Two finger carriages of a robot gripper slide on this piece without oil, each with a square guide of 10.15 mm, 22 mm long. It is held from behind by two posts, 46 mm either side of the middle, that end in M3 studs 8 mm long; the carriages' inner faces travel from 1.2 to 30 mm from the middle. If one finger alone is blocked at full drive, its carriage tips on the rail with about 5.2 N m. The gripper works in dry rooms, and 100 arms a year take one each.

A straight square bar with two cross holes is cheapest to make from stock section, so I saw it from 10 × 10 mm slotted profile in 6063-T6, 102 mm long. That leaves 5 mm beyond each post's centre.

The slots take away under half the metal and leave a section modulus of about 99 mm³. Even if one section took all 5.2 N m, the stress would be 5200 / 99 = 53 MPa, well within this alloy.

Each guide has 0.075 mm of play a side, so the faces must stay flat and wear slowly. The bar is tumbled to take off burrs, then hard anodised to 25 µm, which gives plastic guides a hard surface to run on dry. The holes for the studs go right through and are tapped M3, so an 8 mm stud passes the slot and holds in the 4.2 mm of solid core.

CAD program (build123d, mm):

```python
"""Rail."""

from build123d import *

POST_Y = 46
RAIL, RAIL_L = 10, 102
RAIL_SLOT = ((1.6, 0), (1.6, 1), (2.6, 1), (2.6, 1.7), (1.4, 2.9))  # half width, depth
CUT = Mode.SUBTRACT


def across(x):
    """Sketch plane with y to the right and z up; it extrudes toward +x."""
    return Plane.YZ.offset(x)


def ccw(points):
    area = sum(a[0] * b[1] - b[0] * a[1] for a, b in zip(points, [*points[1:], points[0]]))
    return list(points) if area > 0 else list(reversed(points))


def pins(plane, points, d, amount):
    """Cylinders at points of a plane: holes or bosses."""
    with BuildPart(mode=Mode.PRIVATE) as solid:
        with BuildSketch(plane):
            with Locations(*points):
                Circle(d / 2)
        extrude(amount=amount)
    return solid.part


def slot_outlines(half, middles):
    """T-slots of a profile: (u, v) of the middle of each mouth and the way in."""
    whole = [*half, *((-w, d) for w, d in reversed(half))]
    return [[(u + du * d - dv * w, v + dv * d + du * w) for w, d in whole] for u, v, du, dv in middles]


def rail_section():
    h = RAIL / 2
    with BuildSketch(mode=Mode.PRIVATE) as section:
        RectangleRounded(RAIL, RAIL, 0.5)
        for outline in slot_outlines(RAIL_SLOT, [(h, 0, -1, 0), (0, h, 0, -1), (-h, 0, 1, 0), (0, -h, 0, 1)]):
            Polygon(*ccw(outline), align=None, mode=CUT)
    return section.sketch


with BuildPart() as rail:
    extrude(rail_section(), RAIL_L / 2, both=True)
    add(pins(across(-RAIL / 2), [(0, -POST_Y), (0, POST_Y)], 3, RAIL), mode=CUT)

result = rail.part
```
